A drone's motor stands on this upper half of a sealed pod, which also clamps the end of the arm and covers a speed controller. From the motor's axis and the arm's centreline: the motor seats 12 mm up on a 20 mm pilot with four M4 screws on a 30 mm circle, its 76 mm bell turns with its rim 13 mm up, its 8 x 21 mm plug must pass down 25.5 mm outward, where a slit rubber seal then fills the opening round the three leads, and the 30 mm arm tube ends 51 mm inward, with a 4.1 mm hole on top at 80 mm. The lower half meets it at the centreline on two bosses 14 mm outward and 22 mm to each side, each with a recess 6.2 mm wide and 1.8 mm deep round its screw, and takes four M3 clamp screws 72 and 88 mm inward, 21 mm to each side, with a 1.5 mm foam gasket between the rims; loads are 120 N of thrust and 3.4 N m, in spray and hose water, for 3,000 a year.

At this number a thin shell with a tube seat and bosses is a die casting. I use A380 with a 2.5 mm wall and keep every feature drawable up or down, so the die needs no slides.

Under the motor the roof thickens to a 4.5 mm pad, bored to the pilot. The roof stays at 12 mm, 1 mm below the turning bell. A 9 x 22 mm window lets the plug through, so the motor can come off with its leads. The rubber seal snaps into the window's 2.5 mm edge and keeps the water out.

The tube lies in a half-round seat about 47 mm long. A cast peg enters its hole and fixes its place and angle, which clamping alone would not.

The rim stands back 0.5 mm from the centreline. With the same on the lower half, the gasket is squeezed from 1.5 to 1 mm, while the clamp screws still pull on the tube. Only the two bosses meet; each has a 6 mm spigot to register the halves and a blind M3 thread, so these two screws do not pierce the roof.

The model, in build123d:

```python
"""Pod top."""

import functools
import math
from build123d import *

ROTOR_R = 700
TUBE = 30
APEX_R = 260
M3_CLEAR, M4_CLEAR = 3.4, 4.5
DRAFT = 1.5
BLEND = 1
SLEEVE = 35
FORK_NOSE = 14
FOLD_R = APEX_R + FORK_NOSE
SOCKET_SEAT = 5
ARM_L = 370
ARM_START = FOLD_R + SOCKET_SEAT
POD_D = 76
POD_TOP = 12
POD_WALL = 2.5
POD_TAIL = 70
POD_CLAMP_END = 98
POD_TUBE_END = ROTOR_R - ARM_START - ARM_L
POD_NOSE_R, POD_NOSE_W, POD_NOSE_TOP, POD_FRONT = 47, 50, 8, 46.5  # the nose has a flat for the gate
POD_LUG_X = (-88, -72)
POD_LUG_Y = 21
POD_LUG_TOP = 5
POD_RELIEF = 0.5
POD_SPIGOT = 6
POD_SPIGOT_H = 1.5
POD_RIB_W, POD_RIB_H, POD_RIB_END = 45, 3.5, -30  # from the lugs to the motor's housing
POD_BOSSES = [(14, 22), (14, -22)]
POD_BOSS_HOLE = 8.6
TOP_HALF = (POD_TOP, POD_NOSE_TOP, 2.5, 8)
POD_PEG_X, POD_PEG = -80, 4
POD_PAD, MOTOR_PCD, PILOT = 4.5, 30, 20
PHASE_X = 25.5
PHASE_WINDOW = (9, 22)
CARRIER_D = 38
UP, DOWN = (Align.CENTER, Align.CENTER, Align.MIN), (Align.CENTER, Align.CENTER, Align.MAX)
ALONG_X = (0, 90, 0)


def tan(angle):
    return math.tan(math.radians(angle))


def polar(r, angle):
    return r * math.cos(math.radians(angle)), r * math.sin(math.radians(angle))


def outline(points):
    """A face within these corners, looking up."""
    turn = sum(a[0] * b[1] - b[0] * a[1] for a, b in zip(points, [*points[1:], points[0]]))
    return Face(Wire.make_polygon(points if turn > 0 else points[::-1]))


def turned(profile):
    """A solid of revolution about z, from (radius, z) corners."""
    return Solid.revolve(Plane.XZ * outline(profile), 360, Axis.Z)


def rod(d, start, end, d_end=None):
    """A cylinder, or a cone, between two points."""
    way = Vector(end) - Vector(start)
    base = Plane(start, z_dir=way)
    return Solid.make_cone(d / 2, d_end / 2, way.length, base) if d_end else Solid.make_cylinder(d / 2, way.length, base)


def drafted(points, z0, z1, angle=DRAFT):
    """A prism on a convex outline at z0 that narrows toward z1."""
    foot = outline(points)
    top = Face(foot.outer_wire().offset_2d(-abs(z1 - z0) * tan(angle), kind=Kind.INTERSECTION))
    corners = [min(top.vertices(), key=lambda v: math.dist((v.X, v.Y), p)) for p in points]
    a, b = [(x, y, z0) for x, y in points], [(v.X, v.Y, z1) for v in corners]
    sides = [[a[i - 1], a[i], b[i], b[i - 1]] for i in range(len(a))]
    return Solid(Shell([Face(Wire.make_polygon(f)) for f in (a, b, *sides)])).fix()


def oblong(x0, x1, width):
    return [(x0, -width / 2), (x1, -width / 2), (x1, width / 2), (x0, width / 2)]


POD_LUG_SCREWS = [(x, y) for x in POD_LUG_X for y in (-POD_LUG_Y, POD_LUG_Y)]
MOTOR_SCREWS = [polar(MOTOR_PCD / 2, a) for a in (45, 135, 225, 315)]


def pod_plan(inset):
    """A drop: round under the motor, running out toward the tube."""
    r, tail = POD_D / 2 - inset, (-POD_TAIL, 9 - inset * 1.1)
    angle = math.degrees(math.atan2(tail[1], tail[0]) - math.acos(r / math.hypot(*tail)))
    x, y = polar(r, angle)
    with BuildSketch() as plan:
        with BuildLine():
            Polyline((x, y), tail, (tail[0], -tail[1]), (x, -y))
            ThreePointArc((x, -y), (r, 0), (x, y))
        make_face()
    return plan.sketch


def pod_nose(inset):
    with BuildSketch() as plan:
        Circle(POD_NOSE_R - inset)
        with Locations((15, 0)):
            Rectangle(40, POD_NOSE_W - 2 * inset, align=(Align.MIN, Align.CENTER), mode=Mode.INTERSECT)
        fillet(plan.vertices().group_by(Axis.X)[-1], 5 - inset)
    return plan.sketch


def pod_form(height, nose, edge, inset):
    """Half a pod above z = 0: its outside, or with an inset the room within."""
    with BuildPart() as form:
        with BuildPart() as drop:
            extrude(pod_plan(inset), height - inset, dir=(0, 0, 1), taper=2)
            fillet([e for e in drop.edges().group_by(Axis.Z)[-1] if e.center().X > -POD_TAIL + 3], edge - inset * 0.6)
            if inset:
                split(bisect_by=Plane((-POD_TUBE_END + 1, 0, 0), z_dir=(1, 0, -tan(3))))
        with BuildPart() as front:
            extrude(pod_nose(inset), nose - inset, dir=(0, 0, 1), taper=2)
            fillet(front.edges().group_by(Axis.Z)[-1], 2.2 - inset * 0.5)
        r = SLEEVE / 2 - inset
        add(Rot(*ALONG_X) * turned([(0, -POD_CLAMP_END - inset), (r, -POD_CLAMP_END - inset), (r, -POD_TUBE_END + 0.5 - inset * 0.2), (r - 7.5, -37 - inset * 0.2), (0, -36)]))
        split(bisect_by=Plane.XY)
    return form.part


def pod_room(height, nose, edge, boss):
    """The room within half a pod, and its share of the gasket's gap. Only the bosses meet."""
    with BuildPart() as room:
        add(pod_form(height, nose, edge, POD_WALL))
        Box(300, 200, POD_RELIEF, align=UP)
        with Locations(*POD_BOSSES):
            Cone(boss / 2, boss / 2 + 0.9, height, align=UP, mode=Mode.SUBTRACT)
    return room.part


def pod_lug_plan():
    with BuildSketch() as plan:
        with Locations((sum(POD_LUG_X) / 2, 0)):
            RectangleRounded(POD_LUG_X[1] - POD_LUG_X[0] + 9, 2 * POD_LUG_Y + 9, 4)
    return plan.sketch


def phase_window(grow=0):
    with BuildSketch() as plan:
        RectangleRounded(PHASE_WINDOW[0] + 2 * grow, PHASE_WINDOW[1] + 2 * grow, 1.5 + grow)
    return plan.sketch


def pod_window_core():
    return extrude(Pos(PHASE_X, 0, POD_TOP) * phase_window(), -POD_WALL, taper=-DRAFT, mode=Mode.PRIVATE)


def pod_pilot_core():
    return rod(PILOT - 0.4, (0, 0, POD_TOP - POD_PAD), (0, 0, POD_TOP), PILOT - 0.85)


def pod_half(height, nose, edge, boss, lug):
    """What both pod castings have: shell, tube seat, clamp lugs and two bosses, above z = 0."""
    with BuildPart() as half:
        add(pod_form(height, nose, edge, 0))
        extrude(pod_lug_plan(), lug, taper=2)
        fillet([e for e in half.edges(Select.NEW) if e.center().Z > lug - 0.1], BLEND)
        with BuildPart() as ribs:
            add(drafted(oblong(POD_LUG_X[1], POD_RIB_END, POD_RIB_W), 0, POD_RIB_H, 2))
            fillet(ribs.edges().group_by(Axis.Z)[-1].filter_by(Axis.X), BLEND)
        split(bisect_by=Plane((-POD_CLAMP_END, 0, 0), z_dir=(1, 0, -tan(2))))
        split(bisect_by=Plane((POD_FRONT, 0, 0), z_dir=(-1, 0, -tan(2))))
        add(pod_room(height, nose, edge, boss), mode=Mode.SUBTRACT)
    return half.part


@functools.cache
def pod_top_casting():
    with BuildPart() as top:
        add(pod_half(*TOP_HALF, POD_LUG_TOP))
        with Locations((0, 0, POD_TOP - POD_PAD)):
            Cone(CARRIER_D / 2, CARRIER_D / 2 + 1, POD_PAD - 1, align=UP)
        add([pod_pilot_core(), pod_window_core()], mode=Mode.SUBTRACT)
        add([rod(POD_SPIGOT, (x, y, 0), (x, y, -POD_SPIGOT_H), POD_SPIGOT - 0.3) for x, y in POD_BOSSES])
        with Locations((POD_PEG_X, 0, TUBE / 2 - 2.5)):
            Cone(POD_PEG / 2 - 0.2, POD_PEG / 2, 3, align=UP)
    return top.part


with BuildPart() as top:
    add(pod_top_casting())
    with Locations((0, 0, POD_TOP)):
        Cylinder(PILOT / 2 + 0.02, POD_PAD, align=DOWN, mode=Mode.SUBTRACT)
        with Locations(*MOTOR_SCREWS):
            Cylinder(M4_CLEAR / 2, POD_PAD, align=DOWN, mode=Mode.SUBTRACT)
    with Locations(*POD_LUG_SCREWS):
        Cylinder(M3_CLEAR / 2, POD_LUG_TOP, align=UP, mode=Mode.SUBTRACT)
    add([rod(3, (x, y, -POD_SPIGOT_H), (x, y, POD_BOSS_HOLE)) for x, y in POD_BOSSES], mode=Mode.SUBTRACT)  # M3

result = top.part
```
